Two aluminium blocks carry a foot cradle between them, each hung on a short pivot pin at its outer side, and because the weight hangs 22 mm inside the pins each block tries to tilt inward with 2 N m. They need a link that keeps them square to each other: their undersides lie 67 mm below the pivot axis, are 30 mm long in the direction of the foot, and have M5 threads 84 and 100 mm to each side of the middle. The link swings with the blocks by 20 degrees each way over a fixed cap whose top is 76 mm below the axis, between side plates 220 mm apart; 200 a year, indoors.

The link only has to resist bending, so a flat strip under both blocks does it. Two screws in each block, 16 mm apart, pass the moment on; one tight M5 would hold 2 N m too, but with two the block stays held if one works loose.

The room below sets the section. At 6 mm thick and 24 wide, the strip's lower edges swing on a radius of √(73² + 12²) = 74 mm, which clears the cap by 2 mm. An 8 mm strip would all but touch it.

Strength is ample. At a screw hole 18 mm of width is left, and 2,000 N mm on 108 mm³ is 19 MPa. What counts is stiffness: over the 168 mm between the inner screws, each end turns by only about 0.1 degree.

It is 216.4 mm long, so it stays 1.8 mm off each side plate. The holes are 6 mm for M5, so the blocks can find their own line before the screws are tightened. Laser-cut S235 with powder coat is all it needs.

CAD program (build123d, mm):

```python
"""Tie bar: x along the foot, y across it; z = 0 is the underside, 73 mm below the pivot axis."""

from build123d import *

SIDES = (-1, 1)
TIE_W, TIE_T, TIE_SCREW_Y = 24, 6, (84, 100)  # joins the two blocks under the foot cradle, so that they can't cock
BUSH_FLANGE_T = 1
END_PLAY = 0.3  # gap between a block and the flange of its pin's bush, which lies on the side plate
YOKE_HALF = 110
SLIDER_OUT = YOKE_HALF - BUSH_FLANGE_T - END_PLAY
TIE_SCREWS = [(0, s * y) for s in SIDES for y in TIE_SCREW_Y]

with BuildPart() as bar:
    with BuildSketch():
        RectangleRounded(TIE_W, 2 * SLIDER_OUT - 1, 3)
        with Locations(TIE_SCREWS):
            Circle(3, mode=Mode.SUBTRACT)
    extrude(amount=TIE_T)

result = bar.part
```
